A palletizing robot stands on a box pedestal, 500 mm high. This part is one of the box's two long walls.
- Datum: the pedestal's middle, at floor level.
- The steel foot plate's upper face is at 20 and the steel top plate's underside at 472. The wall joins them.
- Its inner face stands 535 from the middle. The two end walls butt against that face, with their outer faces at 640 either way along it, and are joined to it there.
- The top plate ends 665 either way along the wall and 560 out from the middle.
- Worst load, with the arm braking at full stretch: 30 kN up or down, spread along the wall.
- Dusty hall, hosed down.
- 800 a year.

The wall is a plain rectangle, 1,300 by 452, in S235, which welds without preheating. The height fills the space between the plates. The length runs 10 past each end wall, which leaves a corner for a fillet weld, and stops 15 short of the top plate's edge for the same reason.

Thickness is the real choice. In compression 10 mm sees only 30,000 / (1,300 × 10) = 2.3 MPa, so buckling is the better test. As a pinned strip it holds π² × 210,000 × 83 / 452² = 842 N per mm, or 1.1 MN over the length. At 3 mm that falls to about 30 kN, no margin at all. 10 mm also keeps the box stiff under a swinging arm.

It is laser cut, with no holes or bends, and painted after welding, so the paint also covers the seams.

The model, in build123d:

```python
"""Pedestal side, drawn lying flat: x runs along the wall, y up it and z out of the box. The origin is the middle of its inner face, not the pedestal's middle at the floor."""

from build123d import *

def corners(w, h):
    return [(x * w / 2, y * h / 2) for x, y in ((1, 1), (-1, 1), (-1, -1), (1, -1))]


PEDESTAL_H = 500
PEDESTAL_TOP = (1120, 1330, 30)
PEDESTAL_FOOT = (1400, 1610, 20)
PEDESTAL_WALL = 10
PEDESTAL_INSET = 15
PEDESTAL_SUNK = 2  # the robot's seat is milled flat after welding
WALL_H = PEDESTAL_H + PEDESTAL_SUNK - PEDESTAL_TOP[2] - PEDESTAL_FOOT[2]
WALL_L = {"side": PEDESTAL_TOP[1] - 2 * PEDESTAL_INSET, "end": PEDESTAL_TOP[0] - 2 * (PEDESTAL_INSET + PEDESTAL_WALL)}


def outline(points, plane=Plane.XY):
    """A sketch through corners (x, y), or (x, y, radius) where the corner is rounded; a negative radius is a bevel."""
    turn = sum(a[0] * b[1] - b[0] * a[1] for a, b in zip(points, [*points[1:], points[0]]))
    with BuildSketch(plane) as shape:
        Polygon(*[p[:2] for p in points[::1 if turn > 0 else -1]], align=None)
        for x, y, radius in (p for p in points if len(p) == 3):
            (fillet if radius > 0 else chamfer)(shape.vertices().sort_by_distance((x, y, 0))[0], abs(radius))
    return shape.sketch


def panel(w, h, radius=0, plane=Plane.XY, at=(0, 0)):
    return outline([(at[0] + x, at[1] + y, radius)[:3 if radius else 2] for x, y in corners(w, h)], plane)


def spin(profile, plane=Plane.XY, mode=Mode.ADD):
    """Revolves corners (radius, z) about the plane's normal."""
    revolve(outline(profile, Plane(plane.origin, plane.x_dir, -plane.y_dir)), Axis(plane.origin, plane.z_dir), mode=mode)


def drill(*groups):
    for h in groups:
        r = h.d / 2
        mouth = [(h.tap / 2, 0), (h.tap / 2, -h.tap_depth), (r, -h.tap_depth)] if h.tap else [(r, 0)]
        with BuildPart(mode=Mode.PRIVATE) as hole:
            spin([(0, 0), *mouth, (r, -h.depth), (0, -h.depth - 0.6 * r)])
        add([h.face.location * Pos(*spot) * hole.part for spot in h.spots], mode=Mode.SUBTRACT)


def plate_of(blank, thickness, *holes):
    with BuildPart() as plate:
        extrude(blank, thickness)
        drill(*holes)
    return plate.part


which = "side"

result = plate_of(panel(WALL_L[which], WALL_H), PEDESTAL_WALL)
```
